- Hard core of a soft gripper finger: it turns on the finger's root pin, and a link pushes it to close the finger.
- Datum: root pin axis = origin, z up along the finger, y along the pin; mm.
- Root pin: Ø4, in two dry bushes 5.5 outside and 4 long, one at each end of the 24 wide root. Lugs stand 24.8 apart.
- Link: 2 thick, in the middle plane, with a Ø6 eye on a Ø3 pin at z = -10. The pin is pressed into this part; the link swings on it.
- Finger: TPU of 95 Shore A, moulded round the upper end. It must not turn or pull off. Its heel ends at z = -6.4.
- Worst load: 540 N from the link, across z, when one finger stalls alone.
- The finger turns through 36°. Indoors, up to 40 °C.
- Needed: 300 a year.

540 N at 10 mm is 5.4 N m, and it has to pass from a 3 mm pin into soft TPU. A printed lever would creep at the pressed pin, so I mill it from aluminium 6061-T6. It takes two set-ups: the outline and one boss, then the other boss and, with a slotting cutter, the fork.

The knuckle is a 10 mm round, 24 mm long, bored through at 5.48 mm for the bushes. The link alone loads them with 540 / (2 × 4 × 4) = 17 MPa, which such bushes carry easily.

The lower arm is 10 mm wide. A 3 mm slot, 7 mm deep, leaves a 3.5 mm cheek on each side of the link. The pin presses on them with 540 / (3 × 7) = 26 MPa.

Two lobes sit inside the finger, centred 7.5 mm to each side of the pivot. Each has a 3.5 mm hole that the TPU runs through, so the finger stays keyed even if the bond lets go.

The part in CadQuery (millimetres):

```python
"""Lever."""

from math import acos, atan2, cos, hypot, sin
import cadquery as cq

BREAK = 0.3  # chamfer on small holes and the ends of pins
FINGER_W = 24
LEVER_L, LEVER_W, LEVER_END, KNUCKLE_R = 10, 10, 3.5, 5
LEVER_LOBES, LOBE_R, LOBE_HOLE = [(-7.5, 2), (7.5, 2)], 3, 3.5
FORK_SLOT, FORK_DEPTH = 3, 7
BUSH_SEAT, LEVER_HOLE = 5.48, 2.98  # reamed, for the bushes and the link pin


def lever_flank():
    """The normal of the flank that runs from the lever's end to its rear lobe."""
    x, z = LEVER_LOBES[1]
    run = (x, z + LEVER_L)
    turn = atan2(run[1], run[0]) - acos((LEVER_END - LOBE_R) / hypot(*run))
    return cos(turn), sin(turn)


def lever_blank():
    (x, z), (u, v) = LEVER_LOBES[1], lever_flank()
    lobe = (x + u * LOBE_R, z + v * LOBE_R)
    end = (u * LEVER_END, -LEVER_L + v * LEVER_END)
    return (
        cq.Workplane("XZ")
        .moveTo(-x, z + LOBE_R)
        .lineTo(x, z + LOBE_R)
        .threePointArc((x + LOBE_R, z), lobe)
        .lineTo(*end)
        .threePointArc((0, -LEVER_L - LEVER_END), (-end[0], end[1]))
        .lineTo(-lobe[0], lobe[1])
        .threePointArc((-x - LOBE_R, z), (-x, z + LOBE_R))
        .close()
        .extrude(LEVER_W / 2, both=True)
        .union(cq.Workplane("XZ").circle(KNUCKLE_R).extrude(FINGER_W / 2, both=True))
    )


def make_lever():
    """The finger's elastomer runs through the holes in its lobes."""
    smallest = cq.selectors.RadiusNthSelector(0)
    lever = lever_blank()
    lever = lever.faces(">Y").workplane(origin=(0, 0, 0)).hole(BUSH_SEAT)
    lever = lever.edges(smallest).chamfer(BREAK)
    lever = lever.faces(">Y").workplane(origin=(0, 0, -LEVER_L)).hole(LEVER_HOLE)
    lever = lever.edges(smallest).chamfer(BREAK)
    lever = lever.faces(">Y").workplane(origin=(0, 0, 0)).pushPoints(LEVER_LOBES).hole(LOBE_HOLE)
    slot = (
        cq.Workplane("XY")
        .box(4 * KNUCKLE_R, FORK_SLOT, 2 * FORK_DEPTH)
        .translate((0, 0, -LEVER_L - LEVER_END))
    )
    return lever.cut(slot)


result = make_lever()
```
